- Sets how deep a small bevel gear meshes, by keeping it off a bearing on the same shaft, inside a robot's wrist.
- Shaft: 12 mm, ground.
- Datum: the point where the two bevel gears' axes cross. The gear's hub ends nominally 28 mm from it, and the bearing's inner ring begins at 32.5 mm.
- Two circlips on the shaft enclose the bearing's inner ring, this part and the gear. With 4.5 mm between ring and gear, their grooves leave 0.2 mm of play in all.
- The inner ring's shoulder is 14.9 mm in diameter. Round it sits a snap ring with an 18.4 mm opening, which turns at another speed.
- Thrust from the gear: about 210 N at peak torque.
- Runs in grease.
- The mesh must be adjustable at assembly.
- 40 a year.

Tolerances of several parts add up between the bearing and the crossing point, so the mesh can't be left to a fixed shoulder. A loose ring is the cheapest thing to adjust: it is turned over length, and faced to suit when the gears are tried together.

A ring of the nominal 4.5 mm has nothing to spare: facing only shortens it and moves the gear out of mesh, so it fails wherever the tolerances call for a longer ring. This one is therefore turned 0.2 mm longer, to 4.7 mm. That is the most that still lets the gear's circlip into its groove.

The bore is 12.1 mm, free enough to slide along the ground shaft. The outside is 14.8 mm, so the ring bears on the inner ring alone and stays 1.8 mm clear of the snap ring round it.

That leaves a face of 57 mm², and 210 N presses on it with under 4 MPa. Strength therefore decides nothing. C45 is chosen because it turns cleanly to flat, parallel faces and doesn't creep as a plastic ring would. In grease it needs no coating.

The part in FreeCAD (millimetres):

```python
"""Mitre spacer."""

import FreeCAD as App
import Part
from FreeCAD import Vector

MITRE_BACK = 28
NOSE_BEARING = 32.5
FACING = 0.2  # over the nominal length, to be faced off as the mesh needs; the circlips' grooves leave no more


def make_mitre_spacer():
    """Faced to set the mesh. z = 0 is its end at the bearing, and z runs toward the gear."""
    length = NOSE_BEARING - MITRE_BACK + FACING
    return Part.makeCylinder(7.4, length).cut(Part.makeCylinder(6.05, length))


result = make_mitre_spacer()
Part.show(result)
```
